- Front end shield of a servo motor. It carries the front bearing and shaft seal and bolts the motor to a machine.
- Datum: mounting face and shaft axis, distances rearward, angles from horizontal, counter-clockwise seen from the rear.
- Machine: 80 mm square face, 70 mm bore for a collar 70 h7 x 3; four M6 screws on a 90 mm circle, on the diagonals.
- Motor frame: face at 12, bore 75; M4 threads at radius 42.5, at 58° and every 90° on, for cap screws.
- Bearing 42 x 12, from 8 to 20. A plate behind it clamps its outer ring; the plate has M3 threads at radius 28.5, at 90°, 210° and 330°.
- Seal 28 x 4, from 2 to 6, pressed in from the rear, on a 19.95 mm shaft.
- Loads: 320 N across and 138 N along the bearing; 7.16 N m.
- Dust, splashed oil, about 80 °C.
- 30,000 a year.

Seats on both sides, ribs and screw pockets in one piece, 30,000 times a year, suit die-cast A380. It is painted first and turned afterwards, so the mounting face stays bright and flat.

Pilot, bearing seat and seal bore all open to the rear and can be cut in one chucking, which keeps them in line. The pilot is 74.96 mm for the 75 mm frame. The bearing's hub is 48 mm across, a 3 mm wall, and ends at 19.8 mm, so the clamp plate bears on the outer ring and not on the hub. Six ribs tie the hub to the rim.

The seal stops on a 1 mm front wall with a 21 mm hole, 0.5 mm clear of the shaft. The M4 heads are 4 mm high and sit in pockets 4.3 mm deep, below the mounting face. The M3 heads lie in a ring-shaped recess inside the collar, so they can be driven from the front.

The model, in FreeCAD:

```python
"""Front flange."""

import math
import FreeCAD as App
import Part
from FreeCAD import Vector

FRAME = 80
HALF = FRAME / 2
FLUTE_STEP, FLUTE_R, LOBE_R, ROOT_R = 26.1, 39.3, 3, 2  # the flutes stand 5.7 off the mounting holes' axes: room for an M6 cap screw on an 11 mm washer
TIE_R, TIE_ANGLE = 42.5, 58  # circle of the four screws that hold each end shield, and the first of them
COVER_TIE_R, COVER_TIE_ANGLE = 41.8, 31.5
DRAFT, CORE_DRAFT, CAST_FILLET = 1, 2, 0.6
STOCK = 0.7  # on die-cast faces that are turned
LEAD_IN = 0.5
PILOT_LEN, PILOT_PLAY = 3, 0.04
CLEAR = {2.5: 2.9, 3: 3.4, 4: 4.5}
FLANGE_T, FLANGE_CORNER, FRAME_AT = 8, 8, 12
COLLAR_D, COLLAR_H, COLLAR_BORE = 70, 3, 65
MOUNT_R, MOUNT_D = 45, 6.6
RECESS_AT, NOSE_AT, NOSE_D, SHAFT_HOLE = 3.5, 1, 48.5, 21
POCKET_W, POCKET_DEPTH = 8.6, 4.3
RETAINER_R, RETAINER_ANGLE = 28.5, 90
WEB_AT, FLANGE_HUB_D, FLANGE_ROOM_D, RELIEF_D = 7, 48, 70.6, 38
RIB_W, RIB_AT, BOSS_D = 2.6, 12, 7.6
SEAL, SEAL_AT = (20, 28, 4), 2
SEAL_BOSS_D, SEAL_BOSS_AT, SEAL_LEAD, SEAL_MOUTH = 33, 7, 1, 0.35  # its bore is H8, with a lead-in of this length and flare, to DIN 3760
FRONT_BEARING, FRONT_BEARING_AT = (20, 42, 12, 27), 8  # 6004: bore, outside, width, inner ring
RETAINER_AT = FRONT_BEARING_AT + FRONT_BEARING[2]
FLANGE_HUB_AT = RETAINER_AT - 0.2  # the retainer bears on the outer ring, even on the narrowest
STATOR_D = 75

ORIGIN, X, Z = Vector(0, 0, 0), Vector(1, 0, 0), Vector(0, 0, 1)


def polar(r, angle):
    return r * math.cos(math.radians(angle)), r * math.sin(math.radians(angle))


def ring_of(r, count, first):
    return [polar(r, first + k * 360 / count) for k in range(count)]


def lean(length, angle=DRAFT):
    return length * math.tan(math.radians(angle))


TIES, COVER_TIES = ring_of(TIE_R, 4, TIE_ANGLE), ring_of(COVER_TIE_R, 4, COVER_TIE_ANGLE)
MOUNTS, RETAINER_SCREWS = ring_of(MOUNT_R, 4, 45), ring_of(RETAINER_R, 3, RETAINER_ANGLE)


def profile(corners):
    """A wire through corners (x, y), or (x, y, radius) where the corner is rounded."""
    points = [Vector(c[0], c[1], 0) for c in corners]
    count = len(points)
    spans = []
    for k, (x, y, *radius) in enumerate(corners):
        p = points[k]
        if radius:
            r = radius[0]
            before = (points[k - 1] - p).normalize()
            after = (points[(k + 1) % count] - p).normalize()
            half = before.getAngle(after) / 2
            reach = r / math.tan(half)
            middle = p + (before + after).normalize() * (r / math.sin(half) - r)
            spans.append((p + before * reach, middle, p + after * reach))
        else:
            spans.append((p,))
    edges = []
    for k, span in enumerate(spans):
        if len(span) == 3:
            edges.append(Part.Arc(*span).toShape())
        start, end = span[-1], spans[(k + 1) % count][0]
        if (end - start).Length > 1e-6:
            edges.append(Part.LineSegment(start, end).toShape())
    return Part.Wire(edges)


def turned(corners):
    """A half section (r, z) revolved about z."""
    face = Part.Face(profile(corners))
    face.rotate(ORIGIN, X, 90)
    return face.revolve(ORIGIN, Z, 360)


def slab(width, length, radius, x=0, y=0):
    w, h = width / 2, length / 2
    return profile([(x - w, y - h, radius), (x + w, y - h, radius), (x + w, y + h, radius), (x - w, y + h, radius)])


def slot(width, length, x=0, y=0):
    """Round at both ends of its longer side."""
    r = min(width, length) / 2
    reach = max(width, length) / 2 - r
    a, b, c, d = Vector(-reach, -r, 0), Vector(reach, -r, 0), Vector(reach, r, 0), Vector(-reach, r, 0)
    wire = Part.Wire([
        Part.LineSegment(a, b).toShape(),
        Part.Arc(b, Vector(reach + r, 0, 0), c).toShape(),
        Part.LineSegment(c, d).toShape(),
        Part.Arc(d, Vector(-reach - r, 0, 0), a).toShape()])
    if length > width:
        wire.rotate(ORIGIN, Z, 90)
    wire.translate(Vector(x, y, 0))
    return wire


def drafted(outline, wide, narrow, angle=DRAFT):
    """The outline drawn from z = wide to z = narrow, its sides leaning in by the angle. outline: gives the wire for an inset."""
    first, last = outline(0), outline(lean(abs(narrow - wide), angle))
    first.translate(Vector(0, 0, wide))
    last.translate(Vector(0, 0, narrow))
    return Part.makeLoft([first, last], True, True)


def inside_corners(part, where):
    """The sharp hollow edges of a part whose middles lie where asked."""
    found = []
    for edge in part.Edges:
        if edge.Degenerated:
            continue
        middle = edge.valueAt((edge.FirstParameter + edge.LastParameter) / 2)
        faces = part.ancestorsOfType(edge, Part.Face)
        if len(faces) != 2 or not where(middle):
            continue
        n = [face.normalAt(*face.Surface.parameter(middle)) for face in faces]
        if n[0].dot(n[1]) < 0.9:
            way = (n[0] - n[1]).normalize()
            if part.isInside(middle + way * 0.05, 1e-6, False):
                found.append(edge)
    return found


def fluted(inset=0):
    """The body's outline: a square whose corner flutes clear the mounting bolts."""
    half, step = HALF - inset, FLUTE_STEP - inset
    floor, root, lobe = FLUTE_R - inset, ROOT_R + inset, LOBE_R - inset

    def swap(p):
        return Vector(p.y, p.x, 0)

    # half of a corner, from the side of the square to the floor of the flute
    side = Vector(half, step - lobe, 0)
    lobe_middle = Vector(half - lobe + lobe * math.sqrt(0.5), step - lobe + lobe * math.sqrt(0.5), 0)
    lobe_end = Vector(half - lobe, step, 0)
    centre = Vector(math.sqrt((floor + root) ** 2 - (step + root) ** 2), step + root, 0)
    root_start = Vector(centre.x, step, 0)
    root_end = centre * (floor / (floor + root))
    root_middle = centre + (Vector(0, -1, 0) - centre * (1 / centre.Length)).normalize() * root
    floor_middle = Vector(floor * math.sqrt(0.5), floor * math.sqrt(0.5), 0)
    spans = [
        (Vector(half, lobe - step, 0), side),
        (side, lobe_middle, lobe_end),
        (lobe_end, root_start),
        (root_start, root_middle, root_end),
        (root_end, floor_middle, swap(root_end)),
        (swap(root_end), swap(root_middle), swap(root_start)),
        (swap(root_start), swap(lobe_end)),
        (swap(lobe_end), swap(lobe_middle), swap(side))]
    edges = []
    for k in range(4):
        turn = App.Rotation(Z, 90 * k)
        for span in spans:
            points = [turn.multVec(p) for p in span]
            curve = Part.LineSegment(*points) if len(points) == 2 else Part.Arc(*points)
            edges.append(curve.toShape())
    return Part.Wire(edges)


def flange_plate():
    size = FRAME + 2 * lean(STOCK)
    return drafted(lambda inset: slab(size - 2 * inset, size - 2 * inset, FLANGE_CORNER - inset), -STOCK, FLANGE_T)


def flange_pocket():
    """Room for the head of a shield screw, open to the flange's side."""
    x, y = TIES[0]
    return drafted(lambda inset: slot(POCKET_W - 2 * inset, 2 * POCKET_W - 2 * inset, x, y + POCKET_W / 2), -STOCK, POCKET_DEPTH, CORE_DRAFT)


def flange_core():
    """The collar, web, hub and pilot, with the ribs and the retainer screws' bosses."""
    hub, room, bore, boss_end = FLANGE_HUB_D / 2, FLANGE_ROOM_D / 2, FRONT_BEARING[1] / 2, RETAINER_R + BOSS_D / 2
    collar, pilot, pilot_end, hub_end = COLLAR_D / 2 + STOCK, STATOR_D / 2 + STOCK, FRAME_AT + PILOT_LEN, FLANGE_HUB_AT + STOCK
    shoulder, hole = FRONT_BEARING_AT + STOCK, SHAFT_HOLE / 2 - STOCK
    seal_boss, seal_bore, seal_floor = SEAL_BOSS_D / 2, SEAL[1] / 2 - STOCK, SEAL_AT + STOCK

    # the pilot ring stands where the round of the web's outer corner ends
    slope = math.atan2(pilot_end - WEB_AT, 0.5)
    reach = math.tan(slope / 2)
    ring_r, ring_at = room - 0.5 + reach * math.cos(slope), WEB_AT + reach * math.sin(slope)
    ring = turned([(ring_r, ring_at), (pilot, ring_at), (pilot, FRAME_AT + STOCK), (pilot - 0.1, pilot_end), (room, pilot_end)])
    web = turned([
        (hole, NOSE_AT), (NOSE_D / 2, NOSE_AT, 1.2), (NOSE_D / 2 + 0.3, RECESS_AT, 0.8), (COLLAR_BORE / 2 - 0.4, RECESS_AT, 0.5),
        (COLLAR_BORE / 2, -COLLAR_H), (collar - 0.1, -COLLAR_H), (collar + 0.1, -STOCK), (pilot - 1, -STOCK), (pilot - 1, ring_at),
        (ring_r, ring_at), (room - 0.5, WEB_AT, 1), (hub + 0.5, WEB_AT, 1), (hub, hub_end),
        (bore - 0.3, hub_end), (bore - 0.9, shoulder, 0.8), (RELIEF_D / 2, shoulder), (RELIEF_D / 2 - 0.35, RECESS_AT, 0.8), (seal_boss + 0.3, RECESS_AT, 0.8),
        (seal_boss, SEAL_BOSS_AT), (seal_bore + 0.35, SEAL_BOSS_AT), (seal_bore, seal_floor, 0.8), (hole + 0.2, seal_floor)])
    web = web.rotated(ORIGIN, Z, RETAINER_ANGLE)  # its seam lies under a boss and a rib

    # the retainer screws' bosses run into the hub
    boss = drafted(lambda inset: slot(boss_end - bore - 2 * inset, BOSS_D - 2 * inset, (boss_end + bore) / 2), WEB_AT - 1, hub_end, CORE_DRAFT)
    rib = drafted(lambda inset: slab(room - hub + 2.4 - 2 * inset, RIB_W - 2 * inset, 1 - inset, (room + hub) / 2), WEB_AT - 1, RIB_AT, 3)
    bosses = [boss.rotated(ORIGIN, Z, RETAINER_ANGLE + 120 * k) for k in range(3)]
    ribs = [rib.rotated(ORIGIN, Z, RETAINER_ANGLE + 60 * k) for k in range(6)]
    core = web.fuse([ring, *bosses, *ribs]).removeSplitter()
    corners = inside_corners(core, lambda p: p.z > RECESS_AT + 1 and math.hypot(p.x, p.y) < room)
    return core.makeFillet(CAST_FILLET, corners)


def flange_casting():
    body = flange_plate().fuse(drafted(lambda inset: fluted(lean(FLANGE_T) + inset), FLANGE_T, FRAME_AT + STOCK))
    body = body.cut(Part.makeCylinder(COLLAR_D / 2 + STOCK, 2 * RETAINER_AT, Vector(0, 0, -RETAINER_AT)))
    casting = body.fuse(flange_core()).removeSplitter()
    pocket = flange_pocket()
    for k in range(4):
        casting = casting.cut(pocket.rotated(ORIGIN, Z, 90 * k))
    depth = FRAME_AT + STOCK - 2.5
    for x, y in COVER_TIES:  # lightening cores
        casting = casting.cut(Part.makeCone(4.6 / 2 - lean(depth, CORE_DRAFT), 4.6 / 2, depth, Vector(x, y, 2.5)))
    return casting


FLANGE_FRONT = [(COLLAR_D / 2 - LEAD_IN, -COLLAR_H), (COLLAR_D / 2, LEAD_IN - COLLAR_H), (COLLAR_D / 2, 0)]
FLANGE_PILOT = [((STATOR_D - PILOT_PLAY) / 2 - LEAD_IN, FRAME_AT + PILOT_LEN), ((STATOR_D - PILOT_PLAY) / 2, FRAME_AT + PILOT_LEN - LEAD_IN), ((STATOR_D - PILOT_PLAY) / 2, FRAME_AT)]
FLANGE_SEAT = [(FRONT_BEARING[1] / 2 + LEAD_IN, FLANGE_HUB_AT), (FRONT_BEARING[1] / 2, FLANGE_HUB_AT - LEAD_IN), (FRONT_BEARING[1] / 2, FRONT_BEARING_AT)]
SEAL_SEAT = [(SEAL[1] / 2 + SEAL_MOUTH, SEAL_BOSS_AT), (SEAL[1] / 2, SEAL_BOSS_AT - SEAL_LEAD), (SEAL[1] / 2, SEAL_AT)]

flange = flange_casting()
flange = flange.cut(turned([*FLANGE_FRONT, (FRAME, 0), (FRAME, -COLLAR_H)]))
flange = flange.cut(turned([*FLANGE_PILOT, (FRAME, FRAME_AT), (FRAME, FRAME_AT + PILOT_LEN)]))
flange = flange.cut(turned([(0, RETAINER_AT + 2), (HALF, RETAINER_AT + 2), (HALF, FLANGE_HUB_AT), *FLANGE_SEAT, (0, FRONT_BEARING_AT)]))
flange = flange.cut(turned([(0, SEAL_BOSS_AT), *SEAL_SEAT, (SHAFT_HOLE / 2, SEAL_AT), (SHAFT_HOLE / 2, 0), (0, 0)]))
for spots, d in ((MOUNTS, MOUNT_D), (TIES, CLEAR[4]), (RETAINER_SCREWS, CLEAR[3])):
    for x, y in spots:
        flange = flange.cut(Part.makeCylinder(d / 2, 2 * RETAINER_AT, Vector(x, y, -COLLAR_H - 5)))

result = flange.removeSplitter()
Part.show(result)
```
